Four C cells that keep a robot's position counts sit in the side of its base, and this lid shuts them in and keeps coolant out to IP67. From the centre of the lid's 118 x 86 mm seat, a face milled on the base's casting, M4 threads lie 53.5 mm to each side and 37.5 mm above and below; the cells, 26.2 mm thick, lie side by side, 50 mm tall, and bulge 6.6 mm out of the face, and a 1 mm gasket is pressed to 0.8. Users open it to change cells, and 1,500 are needed each year.

The lid doubles as the cells' retainer. At 9 mm high with a 3 mm skin it is 6 mm deep inside, and the gasket makes that 6.8. The cells reach 6.6, so they have 0.2 mm of play and can't jump out of their contacts when the arm stops hard.

I cast it in A356 in a gravity die. The cast ceiling can stray by 0.3 mm, which is more than the cells' play, and a lid that lands on the cells leaves its gasket loose. So I probe the ceiling of each casting and mill the rim flat at 6.0 to 6.1 mm from it. The top is bevelled all round, and its flat middle still covers the crowns of all four cells.

The four screws sit in open corner pockets, on 3 mm of metal. A 4 mm M4 head then ends 2 mm below the top. The pockets are 13 mm wide, so a user's hex key and the head have room. An M4 x 10 screw has 6.2 mm of thread in the base.

CAD program (CadQuery, mm):

```python
"""Battery lid, drawn lying down: its rim is on z = 0, which stands 0.8 mm off the base's face; z points away from the base, and y up it."""

import math
import cadquery as cq

SKIN = 3
STOCK = 1.5
DRAFT = math.tan(math.radians(1.5))
CLEAR = {3: 3.4, 4: 4.5, 5: 5.5, 6: 6.6, 10: 11}


def corners_of(u, v, at=(0, 0)):
    return [(at[0] + a * u, at[1] + b * v) for a, b in ((1, 1), (-1, 1), (-1, -1), (1, -1))]


BATTERY_W = 118
BATTERY_H = 86
BATTERY_LID_H = 9
BATTERY_SCREWS = corners_of(53.5, 37.5)


def outline(height, grow, least=6):
    """The lid's rounded rectangle at a height, moved out by grow."""
    sketch = cq.Sketch().rect(BATTERY_W + 2 * grow, BATTERY_H + 2 * grow)
    return sketch.vertices().fillet(max(6 + grow, least)).moved(cq.Location((0, 0, height)))


def notches(places, r, start, end, grow):
    """The screws' pockets, open toward the nearest corner: walls with draft."""
    reach = 14
    tools = cq.Workplane("XY")
    for u, v in places:
        x = u + math.copysign(reach / 2 * math.sqrt(0.5), u)
        y = v + math.copysign(reach / 2 * math.sqrt(0.5), v)
        angle = 45 if u * v > 0 else -45
        tools = tools.add(
            cq.Workplane("XY", origin=(x, y, start))
            .slot2D(reach + 2 * r, 2 * r, angle)
            .workplane(offset=end - start)
            .slot2D(reach + 2 * (r + grow), 2 * (r + grow), angle)
            .loft(ruled=True)
        )
    return tools


def faceted(high, bevel, rise, wall=0):
    """Steep sides, a bevel and a flat top, with rounded creases."""
    knee, low = high - rise - wall * 0.7, -STOCK - (2 if wall else 0)
    return (
        cq.Workplane("XY")
        .placeSketch(
            outline(low, -wall - low * 0.08),
            outline(knee, -wall - knee * 0.08),
            outline(high - wall, -wall * 0.7 - knee * 0.08 - bevel),
        )
        .loft(ruled=True)
        .edges()
        .filter(lambda e: e.BoundingBox().zlen < 0.1 and e.Center().z > knee - 0.1)
        .fillet(5 - wall)
    )


def cut_all(body, tools):
    for tool in tools.vals():
        body = body.cut(cq.Workplane(obj=tool))
    return body


high = BATTERY_LID_H
screws = BATTERY_SCREWS
thread = 4
seat = 3
pocket = 6.5

# A cover as cast, and the room under it: pockets for the screws outside, bosses under them inside.
outside = cut_all(
    faceted(high, 12, 4),
    notches(screws, pocket, seat, high + 2, high * DRAFT * 1.5),
)
room = cut_all(
    faceted(high, 12, 4, SKIN),
    notches(screws, pocket + SKIN - 0.4, -STOCK - 3, high + 2, high * DRAFT * 2),
)

above_rim = cq.Workplane("XY").box(200, 200, 20, centered=(True, True, False))
holes = cq.Workplane("XY", origin=(0, 0, -2)).pushPoints(screws).circle(CLEAR[thread] / 2).extrude(14)

result = outside.cut(room).intersect(above_rim).cut(holes)
```
